A turbomolecular pump's stator discs are stacked with rings between them, and the casing presses the stack down through a rubber ring. This is the topmost ring. It also forms the wall round the first rotor blades.

The datum is the top of the uppermost disc's rim. That rim is 6 mm thick, 182 mm inside and 186.2 mm outside, and it comes in two loose halves. Under it is the next ring, with a spigot 186.5 mm across and 2 mm high.

The casing's bore is 190 mm. Its pressing ledge is 31 mm above the datum and starts at 183 mm across. The rubber ring is 184 mm inside, with a 2.5 mm cord, and should be squeezed by 20%.

The rotor blades are 180.6 mm across, from 1 to 34 mm up, and turn at 24,000 rpm. The rubber's squeeze is the only load. High vacuum, 100 °C bakes, 300 a year.

This ring must pass on the rubber's push, hold two loose halves together and stay clear of the blades. I turn it from 6061 tube.

The bore is 182 mm, which leaves 0.7 mm round the blade tips. The outside is 189.6 mm, so it slides into the casing with 0.2 mm all round.

A thin skirt reaches 7.5 mm down. It passes the 6 mm rim, keeps both halves in place, and centres on the last 1.5 mm over the next ring's spigot. It stops 0.5 mm short of that ring's shoulder, so the push goes through the disc's rim and not through the skirt.

The rubber ring lies on a face 29 mm above the datum. That leaves 2 mm under the casing's ledge for the 2.5 mm cord, a squeeze of 20%. A lip inside it, 1 mm thick and 1.5 mm high, keeps the rubber from slipping inward to the blades. The lip ends 0.5 mm below the ledge.

The model, in CadQuery:

```python
"""Top spacer. Carries the rubber ring through which the casing presses the stack."""

import cadquery as cq

LEG_H = 65
BASE_H = 175
ROOM_FLOOR = 57
FLANGE_T = 17
COLLAR = 3
BARREL_H = 74
LEDGE = 4
ROTOR_TOP = 84
ROW_H, ROW_GAP = 33, 8  # first row, and the gap to the next row
STATOR_H = 6
BLADE_GAP = 1
SPACER_IN, SPACER_STEP, SPACER_R, NEST = 91, 93.3, 94.8, 1.5
UPPER_WIDTH = 12  # 6005
UPPER_SEAT = 98
UPPER_AT = -25
JOINT_Z = LEG_H + BASE_H
HOUSING_Z = LEG_H + ROOM_FLOOR
BARREL_Z = JOINT_Z + FLANGE_T + COLLAR
SHOULDER_Z = BARREL_Z + BARREL_H
UPPER_Z = HOUSING_Z + UPPER_SEAT
ROTOR_Z = UPPER_Z + UPPER_WIDTH - UPPER_AT
STAGE_Z = ROTOR_Z + ROTOR_TOP - ROW_H - ROW_GAP + BLADE_GAP  # underside of the top stator's rim
STACK_ROOM = 2  # for the rubber ring, between the top spacer and the casing's ledge
TOP_SPACER_H = SHOULDER_Z + LEDGE - STACK_ROOM - STAGE_Z - STATOR_H

seat = SPACER_IN + 1
spacer = (
    cq.Workplane("XZ")
    .polyline([
        (SPACER_IN, 0),
        (SPACER_STEP, 0),
        (SPACER_STEP, -STATOR_H - NEST),
        (SPACER_R, -STATOR_H - NEST),
        (SPACER_R, TOP_SPACER_H),
        (seat, TOP_SPACER_H),
        (seat, TOP_SPACER_H + NEST),
        (SPACER_IN, TOP_SPACER_H + NEST),
    ])
    .close()
    .revolve(360, (0, 0), (0, 1))
)

result = spacer
```
